The welder has to lift a hose out of its guide on a robot arm without dismantling the arm. Design the removable half of that guide; each arm has two of them, so 1,000 a year.

The fixed half ends in a flat face, 54 mm across the hose and 50 along it. The hose's axis lies in this face, on its middle line. The hose is 20 mm thick, slides lengthwise and turns a little, and can leave either end at an angle. In the fixed half its way is 25 mm wide. Four M4 threads stand at 41 mm across and 37 mm along, symmetrical about the middle; their screw heads are 7 mm wide. One of the arm's eight is a wing screw instead: its neck is 7.6 mm wide, and its wings, 12 mm above the seat, sweep a circle of 26 mm.

The hose pushes outward with some 20 N at most. Hot spatter and dust are normal here.

Small forces and 1,000 pieces a year lead to a moulding in PC-ABS. It is a flat plate with half a pipe on it, both 3 mm thick, so the wall stays even.

The plate is 54 × 50 mm, to match the fixed half. The arch is 12.5 mm inside in radius and 15.5 outside. With the fixed half it makes a 25 mm way, so the hose has 5 mm of play and doesn't jam when it turns. Toward both ends the way flares, reaching 14.1 mm in radius; a hose that leaves at an angle then lies on a slope and not on an edge. The arch is thinnest there, about 1.4 mm.

Four 4.5 mm holes take the screws. Their heads clear the arch by 1.8 mm, the wing screw's neck by 1.5 mm and its turning wings by 1.3 mm. The outer edges have 1.2° of draft.

CAD program (CadQuery, mm):

```python
"""Hose lid."""

import cadquery as cq

DRAFT = 1.2
CLEAR = {2: 2.4, 2.5: 2.9, 3: 3.4, 4: 4.5, 5: 5.5, 6: 6.6, 8: 9, 12: 13.5}
HOSE_D = 20
HOSE_WAY = 25
HOLDER_LENGTH = 50
HOLDER_W = 54
HOLDER_WALL = 3
HOLDER_LID = 3
HOLDER_SCREWS = (41, 37)


def hose_way():
    """The bore of a hose holder, with flared mouths."""
    r, end = HOSE_WAY / 2, HOLDER_LENGTH / 2 + 1
    return (
        cq.Workplane("XZ")
        .polyline([(0, -end), (r + 2, -end), (r, 5 - end), (r, end - 5), (r + 2, end), (0, end)])
        .close()
        .revolve(360, (0, 0, 0), (0, 1, 0))
    )


def lid_outside():
    block = cq.Workplane("YZ").rect(HOLDER_W, HOLDER_LENGTH).extrude(HOSE_D, taper=DRAFT)
    screws = (
        cq.Workplane("YZ")
        .rarray(*HOLDER_SCREWS, 2, 2)
        .circle(CLEAR[4] / 2)
        .extrude(HOLDER_LID)
    )
    return (
        cq.Workplane("XY")
        .box(2 * HOLDER_LID, HOLDER_W, 2 * HOLDER_LENGTH)
        .union(cq.Workplane("XY").circle(HOSE_WAY / 2 + HOLDER_WALL).extrude(HOLDER_LENGTH, both=True))
        .intersect(block)
        .cut(screws)
    )


result = lid_outside().cut(hose_way())
```
